A 0.45 kg screen serves as the face of an indoor robot and leans back 42° from upright in front of a mast. Design the piece between them; five a year. The datum is the middle of the mast's flat front face, 40 mm wide, level with the robot's top plate. Two M5 screws come forward through the mast, 20 mm apart and 158 mm up. The screen has four M3 posts whose ends lie in one plane parallel to the glass. The lower two are 62.5 mm ahead and 82 mm up, the upper two 18.4 mm ahead and 131 mm up. Each pair is 70 mm apart, centred 17 mm to the robot's right. The screen's circuit board sits between the posts and needs air. A hand wiping the glass pushes with 20 N, at worst at the lower edge, 132 mm down the slope from where the posts' plane nears the mast.

Two flat seats at 42° to each other make one sheet with one bend. It is 3 mm aluminium 5052-H32, cut by laser.

The sloping face is 90 mm wide and about 100 mm long, which puts material round all four posts. It takes 3.4 mm holes for M3. A 40 x 40 mm window between them lets air reach the circuit board.

The upright face is short, 18 mm, just enough for the two screws to stand clear of the bend. It carries press nuts, because the screws come from behind the mast and the screen hides their ends.

Wiping puts 20 N x 132 mm = 2.6 N m on the bend, or 44 MPa if only the 40 x 3 mm in front of the mast carry it. Beside the window only 50 mm of width is left, but the lever is 92 mm there: 25 MPa. Both are far below the yield of about 190 MPa.

The model, in FreeCAD:

```python
"""Screen holder. Origin on the mast's front face, level with the top plate."""

import math
import FreeCAD as App
import Part
from FreeCAD import Vector

CLEAR = {2.5: 2.8, 3: 3.4, 4: 4.5, 5: 5.5, 6: 6.6}
CLINCH = {4: (5.4, 7.9, 2), 5: (6.4, 8.7, 2), 6: (8.7, 11, 4)}  # self-clinching nut: shank, body, height
SHEET_T = 3  # the bend's inside radius is the same
SKIRT_H = 220
FLOOR_GAP = 40
TOP_Z = FLOOR_GAP + SKIRT_H
GRID = 20
MAST_Y = 217
MAST_FRONT = MAST_Y - GRID / 2
SCREEN_LEAN = 42
SCREEN_X, SCREEN_Y, SCREEN_Z = -17, 103, TOP_Z + 63
SCREEN_AT = App.Placement(Vector(SCREEN_X, SCREEN_Y, SCREEN_Z), App.Rotation(Vector(1, 0, 0), 90 - SCREEN_LEAN))
SCREEN_POSTS, SCREEN_BACK = [(u, v) for u in (-35, 35) for v in (42, 108)], 18  # M3
HOLDER_T, HOLDER_W, HOLDER_FROM, HOLDER_WINDOW_V = SHEET_T, 90, 32, 72
HOLDER_TOP = TOP_Z + 165
HOLDER_SCREW_Z = TOP_Z + 158

MAST_CORES = [(s * GRID / 2, MAST_Y) for s in (-1, 1)]

back = SCREEN_AT * App.Placement(Vector(0, 0, -SCREEN_BACK - HOLDER_T), App.Rotation())
home = App.Placement(Vector(0, -MAST_FRONT, -TOP_Z), App.Rotation())
low = (home * back).multVec(Vector(0, HOLDER_FROM, 0))
lean = math.radians(SCREEN_LEAN)
knee = low.z - low.y / math.tan(lean)

# Section of the bent sheet: outer face first, then the inner face back down
outer = (0, knee)
inner = (-HOLDER_T, knee + HOLDER_T * math.tan(lean / 2))
section = [
    (low.y, low.z),
    outer,
    (0, HOLDER_TOP - TOP_Z),
    (-HOLDER_T, HOLDER_TOP - TOP_Z),
    inner,
    (low.y - HOLDER_T * math.cos(lean), low.z + HOLDER_T * math.sin(lean)),
]
points = [Vector(SCREEN_X - HOLDER_W / 2, y, z) for y, z in section]
holder = Part.Face(Part.makePolygon(points + points[:1])).extrude(Vector(HOLDER_W, 0, 0))

for (y, z), radius in ((inner, HOLDER_T), (outer, 2 * HOLDER_T)):
    middle = Vector(SCREEN_X, y, z)
    bend = [e for e in holder.Edges if e.CenterOfMass.distanceToPoint(middle) < 0.001]
    holder = holder.makeFillet(radius, bend)

corners = [e for e in holder.Edges if isinstance(e.Curve, Part.Line) and abs(e.Length - HOLDER_T) < 1e-5]
holder = holder.makeFillet(5, corners)

cuts = [Part.makeCylinder(CLEAR[3] / 2, HOLDER_T + 2, Vector(u, v, -1)) for u, v in SCREEN_POSTS]
window = Part.makeBox(40, 40, HOLDER_T + 2, Vector(-20, HOLDER_WINDOW_V - 20, -1))  # air to the screen's board
cuts.append(window.makeFillet(6, [e for e in window.Edges if e.BoundBox.ZLength > HOLDER_T]))
cuts = [c.transformed((home * back).toMatrix()) for c in cuts]
for x, _ in MAST_CORES:
    cuts.append(Part.makeCylinder(CLINCH[5][0] / 2, HOLDER_T + 2, Vector(x, 1, HOLDER_SCREW_Z - TOP_Z), Vector(0, -1, 0)))

result = holder.cut(cuts)
Part.show(result)
```
